The tail of a small walking dinosaur balances its head, so it needs weight far back: about 5 g in the left half, which is yours, with its centre nearly 40 mm behind the crank axis. 100,000 a year.

Datum: crank axis and middle plane; x rearward, y up, in mm.
- The gearbox's rear wall leans 40°, facing back and down, 10.8 from the axis.
- A clip at (12.8, -7.8) spans 2.0 each side of the middle plane and snaps over a 2.4 pin. You provide the whole pin.
- A fork at (21.3, 3.0), 7.9 to 9.7 out, snaps over another 2.4 pin.
- The right half has sockets for 2.0 pegs, 3.0 deep: at the seam at (28.4, 1.8) and (52.0, -3.0), and at the clip pin's far end.
- The thighs swing past 15.3 out; under the tail the feet rise to y = -20. End before x = 80.

The child presses the halves together by hand and can prise them apart.

Weight in the right place comes from the wall itself, so no ballast piece is needed. The shell is 1.3 mm thick at the gearbox, grows to 3.5 mm from about 40 mm back, and thins again at the tip. The price is a slower moulding cycle and a risk of sink marks.

The outside tapers from 13.6 mm half width, clear of the thighs, to a tip at x = 71. Its belly stays above y = -19.5, over the feet.

The clip's pin crosses the seam in one piece on this half, so the clip never pulls the halves apart, and a peg continues from its end. The fork's pin is a stub on a pad inside the flank. Openings in the front wall let clip and fork in.

Three 2.0 mm pegs join the halves. Two slotted lugs on the seam take a blade to part them. Injection moulded ABS gives pegs, pins and a varying wall in one shot.

CAD program (build123d, mm):

```python
"""Left tail."""

import functools
import math
from build123d import *

WALL = 1.2
DRAFT = 1.0
FINE_DRAFT = 0.5  # ribs, posts and bores
GRIP = 0.1  # push fits, across narrow lands and ridges that crush
GRIP_LENGTH, GUIDE_PLAY = 1.2, 0.05  # a bore that the buyer pushes on grips so far back from the pin's tip
FLOAT = 0.1  # end float
LEAD_IN = 0.3
PEG_D, PEG_LENGTH = 2.0, 3.0
PEG_BOSS_D = {1: 3.2, -1: 4.0}  # pegs on the left halves, sockets on the right
CASE_TILT = 40  # nose up


def polar(length, angle, origin=(0, 0)):
    return (origin[0] + length * math.cos(math.radians(angle)), origin[1] + length * math.sin(math.radians(angle)))


def bearing(a, b):
    return math.degrees(math.atan2(b[1] - a[1], b[0] - a[0]))


def turned(point, angle, origin=(0, 0)):
    return polar(math.hypot(*point[:2]), bearing((0, 0), point) + angle, origin)


CASE_BACK = 10.8
RELIEF = 0.5  # room round the clip and fork, and the hollow's least run past the seam
LUG_LENGTH, LUG_HEIGHT, LUG_Z, LUG_WAIST_Z, LUG_SLOT_Z = 5.2, 1.4, 1.9, 1.3, 0.4
CLIP, CLIP_Z = (14.8, 2.3), 2.0  # holds the tail below, across the seam
FORK, FORK_ZS = (14.4, 16.0), (7.9, 9.7)  # holds the tail above, one at each flank
CLIP_PIN_D = 2.4
CLIP_PRONG = 0.9
TAIL = [(23.5, 13.2, 3, -10.8, 13.6, 9, 0.55), (29.5, 9.8, 14.5, -17.6, 13.2, 8.2, 0.55), (35.5, 5.8, 26.5, -19.5, 12.4, 7.4, 0.55), (42.3, 3.2, 39, -18.2, 11.2, 6.4, 0.53),
        (51, 3.9, 52, -13, 8.8, 5.2, 0.6), (60, 6.9, 63, -3.2, 5.9, 4, 0.66), (68.6, 10.2, 71, 6.8, 3.2, 2.3, 0.55)]
TAIL_WALLS = (1.3, 1.5, 2.4, 3.5, 3.5, 3.4, 1.8)  # at each station: the thick rear is the counterweight
TAIL_GROOVE_STATION, GROOVE_WIDTH, GROOVE_DEPTH = 3, 0.6, 0.3
TAIL_SCOOP, SCOOP_FLOOR_Z = (CASE_BACK + 0.4, 11.6, 10.4), 11.2  # in the gearbox's frame
TAIL_OPENING_Y, TAIL_OPENINGS = 22.7, [(19.0, 7.0), (25.0, 2.2)]  # in the top, to x of the gearbox's frame, half width
TAIL_PEGS, TAIL_PEG_ZS = [(28.4, 1.8), (52.0, -3.0)], (10.5, 6.5)
TAIL_LUGS = [(45.6, 3.0, 3), (11.4, -16.1, 152)]
TAIL_DIMPLES = [((15.2, 23.2, 1.0), 12.2), ((13.6, 0.2, 1.0), 10.3)]  # circle in the gearbox's frame, height of its floor


def sketch(shape, z=0.0, inset=0.0, plane=Plane.XY):
    """A circle or an outline with round corners at height z of the plane, drawn in by inset."""
    plane = plane.offset(z)
    if isinstance(shape, tuple):
        return Face(Wire.make_circle(shape[2] / 2 - inset, plane.shift_origin(plane.from_local_coords(shape[:2]))))
    if sum(a[0] * b[1] - a[1] * b[0] for a, b in zip(shape, shape[1:] + shape[:1])) < 0:
        shape = shape[::-1]
    points, corners = [Vector(*corner[:2]) for corner in shape], []
    for k, point in enumerate(points):
        come, go = (point - points[k - 1]).normalized(), (points[(k + 1) % len(points)] - point).normalized()
        turn = math.atan2(come.cross(go).Z, come.dot(go))
        inward = Vector(0, 0, 1).cross(come + go).normalized()
        point += inward * (inset / math.cos(turn / 2))
        if len(shape[k]) > 2 and shape[k][2]:
            radius = max(shape[k][2] - math.copysign(1, turn) * inset, 0.2)
            leg, rise = radius * math.tan(abs(turn) / 2), math.copysign(radius / math.cos(turn / 2) - radius, turn)
            corners.append([plane.from_local_coords(p) for p in (point - come * leg, point + inward * rise, point + go * leg)])
        else:
            corners.append([plane.from_local_coords(point)])
    edges = []
    for corner, following in zip(corners, corners[1:] + corners[:1]):
        edges += [Edge.make_three_point_arc(*corner)] if len(corner) > 1 else []
        edges.append(Edge.make_line(corner[-1], following[0]))
    return Face(Wire(edges))


def drafted(shape, root, tip, draft=DRAFT, inset=0.0, plane=Plane.XY):
    """The shape extruded from root to tip, where it is smaller by the draft."""
    foot = sketch(shape, root, inset, plane)
    if not draft:
        return Solid.extrude(foot, plane.z_dir * (tip - root))
    return Solid.make_loft([foot.outer_wire(), sketch(shape, tip, inset + taper(tip - root, draft), plane).outer_wire()], ruled=True)


def taper(length, draft=DRAFT):
    return abs(length) * math.tan(math.radians(draft))


def boss(*sizes, **more):
    add(drafted(*sizes, **more))


def pocket(*sizes, **more):
    add(drafted(*sizes, **more), mode=Mode.SUBTRACT)


def lead_in(shape, mouth, way, size=LEAD_IN):
    """Chamfers the mouth of a hole that runs from there along z, the given way."""
    pocket(shape, mouth, mouth + way * size, 45, -size)


def peg(shape, root, tip, draft=0.0, inset=0.0):
    """A pin with a chamfered tip."""
    neck = tip - math.copysign(LEAD_IN, tip - root)
    boss(shape, root, neck, draft, inset)
    boss(shape, neck, tip, 35, inset + taper(neck - root, draft))


def lobed(diameter, centre=(0, 0), grip=GRIP):
    """A bore that grips a round pin on four lands"""
    land, half = (diameter - grip) / 2, diameter / 8
    quarter = [(land, -half), (land, half), polar(diameter / 2 + GRIP, 28), polar(diameter / 2 + GRIP, 62)]
    return [corner for k in range(4) for corner in placed(quarter, 90 * k, centre)]


def push_bore(outline, sizes, mouth, tip, floor, length=GRIP_LENGTH):
    """A guide from the mouth, then a ramp up to the lands, which grip the pin near its tip and run on to the floor."""
    seat, guide, way = outline(*sizes), outline(*sizes, grip=-GUIDE_PLAY), math.copysign(1, tip - mouth)
    lands = tip - way * length
    ramp = lands - way * LEAD_IN
    pocket(guide, mouth, ramp, 0)
    add(Solid.make_loft([sketch(guide, ramp).outer_wire(), sketch(seat, lands).outer_wire()], ruled=True), mode=Mode.SUBTRACT)
    pocket(seat, lands, floor, 0)


def socket(centre, mouth, floor):
    """A straight seat for a peg, cored on with draft behind it."""
    seat = lobed(PEG_D, centre)
    push_bore(lobed, (PEG_D, centre), mouth, mouth + PEG_LENGTH, mouth + PEG_LENGTH + LEAD_IN)
    pocket(seat, mouth + PEG_LENGTH + LEAD_IN, floor)
    lead_in(seat, mouth, 1)


def rectangle(x0, x1, y0, y1, radius=0):
    return [(x0, y0, radius), (x1, y0, radius), (x1, y1, radius), (x0, y1, radius)]


def placed(shape, angle, origin=(0, 0)):
    """The circle or outline turned about its origin and moved."""
    return (*turned(shape, angle, origin), *shape[2:]) if isinstance(shape, tuple) else [placed(corner, angle, origin) for corner in shape]


def lug_slot(x, y, angle):
    return placed(rectangle(WALL - LUG_LENGTH / 2, LUG_LENGTH / 2 - WALL, LEAD_IN, LUG_HEIGHT + 1), angle, (x, y))


def pry_lug(x, y, angle):
    """Half of a waisted lug across a seam; a blade in its slot parts the pegged halves."""
    half = LUG_LENGTH / 2
    boss(placed(rectangle(-half, half, -WALL / 2, LUG_HEIGHT, LEAD_IN), angle, (x, y)), 0, LUG_WAIST_Z, 0)
    for start in (-half, half - WALL):
        boss(placed(rectangle(start, start + WALL, -WALL / 2, LUG_HEIGHT, LEAD_IN), angle, (x, y)), 0, LUG_Z, 0)
    pocket(lug_slot(x, y, angle), 0, LUG_SLOT_Z, 0)


def handed(part, side):
    return part if side > 0 else part.mirror(Plane.XY)


def tail_section(station, inset):
    x0, y0, x1, y1, flank, belly, crease = station
    length = math.hypot(x1 - x0, y1 - y0)
    down = Vector(x1 - x0, y1 - y0, 0) / length
    plane = Plane(origin=(x0, y0, 0), x_dir=down, z_dir=down.cross(Vector(0, 0, 1)))
    radius, base = min(1.6, length / 6), -max(2, inset + RELIEF)
    return sketch([(-0.1, base), (length + 0.1, base), (length - 0.06 * belly, belly, radius), (crease * length, flank, 2 * radius), (0.06 * flank, flank - length / 40, radius)], 0, inset, plane)


@functools.cache
def tail_body(inset=0.0):
    """Half the tail as a solid, or with an inset (one, or one for each station) the room inside it."""
    insets = inset if isinstance(inset, tuple) else (inset,) * len(TAIL)
    stations = TAIL if insets[0] < WALL / 2 else TAIL[:-1] + [tuple(a + (b - a) * 0.6 for a, b in zip(*TAIL[-2:]))]
    return Solid.make_loft([tail_section(station, wall).outer_wire() for station, wall in zip(stations, insets)])


def in_tail(shape):
    return placed(shape, -CASE_TILT)


TAIL_FRONT = in_tail(rectangle(-20, TAIL_SCOOP[0], -30, 40))


def tail_openings():
    """Outline and half width of the openings for the gearbox's clip and forks, and of those in the top."""
    room = CLIP_PIN_D / 2 + CLIP_PRONG + RELIEF
    return [(in_tail(rectangle(CASE_BACK - 1, x + room, y - room, y + room)), width) for (x, y), width in ((CLIP, CLIP_Z + FLOAT), (FORK, SCOOP_FLOOR_Z - WALL))] + [
        (in_tail(rectangle(CASE_BACK - 1, end, TAIL_OPENING_Y, 35)), width) for end, width in TAIL_OPENINGS]


side = 1

x0, y0, x1, y1 = TAIL[TAIL_GROOVE_STATION][:4]
groove = placed(rectangle(-5, 30, -GROOVE_WIDTH / 2, GROOVE_WIDTH / 2), bearing((x0, y0), (x1, y1)), (x0, y0))
pegs = [(in_tail(CLIP), CLIP_Z + FLOAT, TAIL_PEG_ZS[0]), *zip(TAIL_PEGS, (0, 0), TAIL_PEG_ZS)]
ceiling, web = SCOOP_FLOOR_Z - WALL, PEG_BOSS_D[side] / 2 - LEAD_IN
with BuildPart() as tail:
    add(tail_body())
    add(drafted(groove, 0, 15, -DRAFT) - tail_body(GROOVE_DEPTH), mode=Mode.SUBTRACT)
    for lug in TAIL_LUGS:
        pry_lug(*lug)
    pocket(TAIL_FRONT, -3, 15, -DRAFT)
    pocket(in_tail(TAIL_SCOOP), SCOOP_FLOOR_Z, 15, -DRAFT)
    pocket(in_tail(TAIL_SCOOP), TAIL[0][4] - 1.3, 15, -40, -LEAD_IN / 2)
    for dimple, floor in TAIL_DIMPLES:
        pocket(in_tail(dimple), 15, floor, 0)
    # The hollow leaves the front wall, the scoop's floor, a pad for the fork's pin, and the pegs' bosses
    room = tail_body(TAIL_WALLS) - drafted(TAIL_FRONT, -3, 15, -DRAFT, -WALL)
    for shape in (TAIL_SCOOP, (*FORK, CLIP_PIN_D)):
        room -= drafted(in_tail(shape), ceiling, 15, -DRAFT, -WALL)
    for centre, start, _ in pegs:
        room -= drafted((*centre, PEG_BOSS_D[side]), start, 15, -FINE_DRAFT)
    room -= drafted(in_tail(rectangle(TAIL_SCOOP[0], CLIP[0], CLIP[1] - web, CLIP[1] + web)), CLIP_Z + FLOAT, 15, -FINE_DRAFT)
    add(room, mode=Mode.SUBTRACT)
    pocket(rectangle(-10, 80, -30, 30), 0, -5, 0)
    for shape, width in tail_openings():
        pocket(shape, 0, width)
    boss(in_tail((*FORK, CLIP_PIN_D)), ceiling, FORK_ZS[0] - FLOAT, FINE_DRAFT)
    for centre, start, floor in pegs:
        if side > 0:
            peg((*centre, PEG_D), -start, -start - PEG_LENGTH)
        else:
            socket(centre, start, floor)
    if side > 0:
        boss(in_tail((*CLIP, CLIP_PIN_D + taper(2 * CLIP_Z, FINE_DRAFT))), CLIP_Z + FLOAT, -CLIP_Z - FLOAT, FINE_DRAFT)

result = handed(tail.part, side)
```
